Please design the stationary contact of a breaker pole: 63 A continuous, six per switch, 120,000 a year. Coordinates in mm: x up from the pole's middle, y forward from the rail, z across from the middle plane.

A silver tip, 4 × 3.5, is brazed on with its back at x = 1.5, centred on y = 21.5, z = 0. The moving contact strikes it from above and presses with 5 N. Ribs of the shell stand behind it from x = -2.4 to -0.1 and y = 19 to 24, on both sides beyond z = ±2.

The trip coil winds in front of y = 26.4. Its lead, round and 3.2 thick, comes rearward at x = -6.75, z = -5.6 to y = 24.75, for welding.

When the contacts part, the arc must run rearward off the tip and on to the last plate of the arc chute, whose upper edge is at x = -8.5, y = 23.3. The shell leaves 7.7 either side of the middle.

One strip can do all three jobs: take the lead, carry the tip and guide the arc. Copper 8 × 1.5 mm has 12 mm², so 63 A gives 5.3 A/mm² over a short path.

The tail lies at y = 25.5. A fork on its edge takes the coil's lead in a 3.2 mm slot, so the weld reaches half way round the wire. The fork ends at z = -7.2, half a millimetre inside the shell.

From the tail the strip turns rearward and passes under the tip, with its back 0.1 mm from the shell's ribs, which take the blow. Beyond the tip it folds back as a horn, 38° from the leg. The horn clears the ribs and ends level with the chute's last plate, so the arc has an unbroken edge to run on.

The sharp fold suits a multi-slide: the piece is blanked, then formed with 1.2 mm inside radius. It stays bare for brazing and welding.

The model, in build123d:

```python
"""Fixed contact. Its tail takes the coil's lead; its horn folds back from the leg under the tip, and draws the arc out to the chute's last plate."""

from math import radians, sin, tan
from build123d import *

CUT = Mode.SUBTRACT
BAR_W = 8
STRIP_T = 1.5
MAIN_PIN = (6, 41.5)
CONTACT_W = 5
TIP = (1, 4, 3.5)
COIL_X = -18.65
COIL_R = 5.6
COIL_WIRE = 3.2
COIL_PITCH = 3.4
COIL_TURNS = 3.5
LEAD_Y = 25.5
FIXED_X = MAIN_PIN[0] - CONTACT_W / 2 - 2 * TIP[0]


def upright(y):
    """Sketch in X and Z; it extrudes toward -Y."""
    return Plane.XZ.offset(-y)


def outline(points, on=Plane.XY, r=0):
    """A closed outline through (x, y) or (x, y, corner radius)."""
    spots = [Vector(p[0], p[1]) for p in points]
    if sum(a.cross(b).Z for a, b in zip(spots, spots[1:] + spots[:1])) < 0:
        return outline(points[::-1], on, r)
    corners = []
    for k, spot in enumerate(spots):
        radius = points[k][2] if len(points[k]) > 2 else r
        back, ahead = (spots[k - 1] - spot).normalized(), (spots[(k + 1) % len(spots)] - spot).normalized()
        if radius:
            half = radians(back.get_angle(ahead)) / 2
            crown = spot + (back + ahead).normalized() * (radius / sin(half) - radius)
            corners.append((spot + back * radius / tan(half), crown, spot + ahead * radius / tan(half)))
        else:
            corners.append((spot,))
    with BuildSketch(on) as sketch:
        with BuildLine():
            for last, corner in zip(corners[-1:] + corners, corners):
                if (corner[0] - last[-1]).length > 1e-5:
                    Line(last[-1], corner[0])
                if len(corner) > 1:
                    ThreePointArc(*corner)
        make_face()
    return sketch.sketch


def slots(length, width, spots=((0, 0),), on=Plane.XY, turn=0):
    with BuildSketch(on) as sketch:
        with Locations(*spots):
            SlotOverall(length, width, rotation=turn)
    return sketch.sketch


def strip(path, t, r, on=Plane.XY):
    """The edge view of a strip t thick, bent along the centre line with inside radius r."""
    spots = [Vector(*p) for p in path]
    ways = [(b - a).normalized() for a, b in zip(spots, spots[1:])]
    faces = {1: [], -1: []}
    for spot, before, after in zip(spots, ways[:1] + ways, ways + ways[-1:]):
        mitre = Vector(0, 0, 1).cross(before + after) / (1 + before.dot(after))
        bend = before.cross(after).Z
        for side, points in faces.items():
            point = spot + mitre * side * t / 2
            points.append((point.X, point.Y, 0 if abs(bend) < 1e-9 else r if bend * side > 0 else r + t))
    return outline(faces[-1] + faces[1][::-1], on)


def mirrored(points):
    """A whole outline from its right half."""
    return points + [(-p[0], *p[1:]) for p in points[::-1] if p[0]]


def bent_strip(path, t=STRIP_T, r=STRIP_T, width=BAR_W):
    with BuildPart() as part:
        extrude(strip(path, t, r), width / 2, both=True)
    return part.part


def lead_fork(x, side):
    """A fork on a strip's edge; the coil's lead stands in it and is welded half way round."""
    under = upright(LEAD_Y - STRIP_T / 2)
    extrude(outline([(x + u, side * z, r) for u, z, r in mirrored([(COIL_WIRE, 0, 0), (COIL_WIRE, COIL_R + COIL_WIRE / 2, 0.5)])], under), -STRIP_T)
    extrude(slots(3 * COIL_WIRE, COIL_WIRE, [(x, side * (COIL_R + COIL_WIRE))], under, 90), -STRIP_T, mode=CUT)


lead, face, knee, horn_end, bend = COIL_X + COIL_TURNS * COIL_PITCH, FIXED_X - STRIP_T / 2, 13, (-7.3, 23.3), 1.2
with BuildPart() as part:
    add(bent_strip([(lead - COIL_WIRE, LEAD_Y), (face, LEAD_Y), (face, knee), horn_end], r=bend))
    lead_fork(lead, -1)

result = part.part
```
